This part closes the top of a hydraulic damper in a prosthetic knee, and guides and seals its rod. Take the body's top face as zero.

- Rod: chromed steel, 9.97 mm across, 33 mm of stroke at every deep bend.
- Body: aluminium, 34 mm outside, with a 28 mm bore. In it stand a liner and a washer, whose top lies 14 mm below zero; they must be clamped firmly.
- The washer's hole is 11 mm.
- Oil at up to 200 bar from below; none may pass along the rod or the bore.
- Dust and sweat from above must stay out.
- Above the top face there is room for 5 mm.
- It has to come out for new seals. 1,500 units a year.

At 200 bar the oil lifts the gland with 20 MPa × π/4 × (28² − 10²) = 10.7 kN. An M30 × 1 thread with about 4.7 mm of full engagement carries that at roughly 50 MPa of shear, and still leaves the body a wall of about 1.9 mm. 7075-T6 keeps the gland strong and light.

Its flange stays 0.3 mm clear of the body, so that tightening clamps washer and liner, not the flange.

From below, the rod meets a U-cup in an 18 mm room 6 mm deep, which the washer closes. Behind the seal a land bored to 10.2 mm leaves little gap for it to creep into. Then come an 8 mm composite bush and a press-in wiper. An O-ring on the pilot seals the bore. It is an NBR ring, 25.5 × 1.5, of 90 Shore A, and so must every spare be: at 200 bar the usual 70 Shore would creep into the gap round the pilot, which is 0.025 mm a side and about 0.02 mm more as the body swells.

Pilot, thread, seal room and land are turned in one chucking, which keeps them concentric. The bush, which centres the rod, sits behind the land, so its seat has to be bored from above in a second chucking. There the gland is held by its pilot, and the seat must run true to it within 0.05 mm, as the land clears the rod by only 0.115 mm a side. Four 3 mm holes take a pin spanner.

The model, in CadQuery:

```python
"""Gland. The body's top face lies at z = 126."""

import math
import cadquery as cq

JACKET = 28
BODY_R = 17
BODY_TOP = 126
GLAND_Z = 112
GLAND_TOP = 130
GLAND_THREAD_D = 30
SEAL_D, SEAL_ROOM, SEAL_LAND_D, WIPER_D, WIPER_H, ROD_BUSH_D, ROD_BUSH_L = 18, 6, 10.2, 14, 3, 12, 8
ROD_BUSH_Z = GLAND_TOP - WIPER_H - ROD_BUSH_L
RING_ROOT, RING_WIDTH, RING_Z = 25.6, 2, GLAND_Z + 1.3  # an O-ring's groove, for a ring of 90 Shore A
HOLE_D, HOLE_DEPTH = 3, 2.5


def gland_blank():
    """Its flange stays clear of the body, so that its thread clamps washer and liner."""
    pilot, seal, wiper, flange = JACKET - 0.05, GLAND_Z + SEAL_ROOM, GLAND_TOP - WIPER_H, BODY_TOP + 0.3
    # diameters and heights
    profile = [
        (SEAL_D, GLAND_Z),
        (pilot, GLAND_Z),
        (pilot, RING_Z),
        (RING_ROOT, RING_Z),
        (RING_ROOT, RING_Z + RING_WIDTH),
        (pilot, RING_Z + RING_WIDTH),
        (pilot, BODY_TOP - 7),
        (GLAND_THREAD_D - 2 * 0.7, BODY_TOP - 7),
        (GLAND_THREAD_D, BODY_TOP - 7 + 0.7),
        (GLAND_THREAD_D, BODY_TOP - 1.6),
        (28.5, BODY_TOP - 1.6),
        (28.5, flange),
        (2 * BODY_R, flange),
        (2 * BODY_R, GLAND_TOP),
        (WIPER_D, GLAND_TOP),
        (WIPER_D, wiper),
        (ROD_BUSH_D, wiper),
        (ROD_BUSH_D, ROD_BUSH_Z),
        (SEAL_LAND_D, ROD_BUSH_Z),
        (SEAL_LAND_D, seal),
        (SEAL_D, seal),
    ]
    return (
        cq.Workplane("XZ")
        .polyline([(d / 2, z) for d, z in profile])
        .close()
        .revolve(360, (0, 0), (0, 1))
        .faces("<Z").edges().chamfer(0.5)
        .faces(">Z").edges(cq.selectors.RadiusNthSelector(-1)).chamfer(0.8)
        .faces(">Z").edges(cq.selectors.RadiusNthSelector(0)).chamfer(0.3)
    )


point = HOLE_D / 2 / math.tan(math.radians(59))
drill = (
    cq.Workplane("XZ")
    .polyline([(0, 0), (HOLE_D / 2, 0), (HOLE_D / 2, -HOLE_DEPTH), (0, -HOLE_DEPTH - point)])
    .close()
    .revolve(360, (0, 0), (0, 1))
    .val()
)
gland_holes = (
    cq.Workplane("XY", origin=(0, 0, GLAND_TOP))
    .polarArray(12.5, 45, 360, 4)
    .eachpoint(lambda loc: drill.moved(loc), useLocalCoordinates=True)
)

result = gland_blank().cut(gland_holes)  # for a pin spanner
```
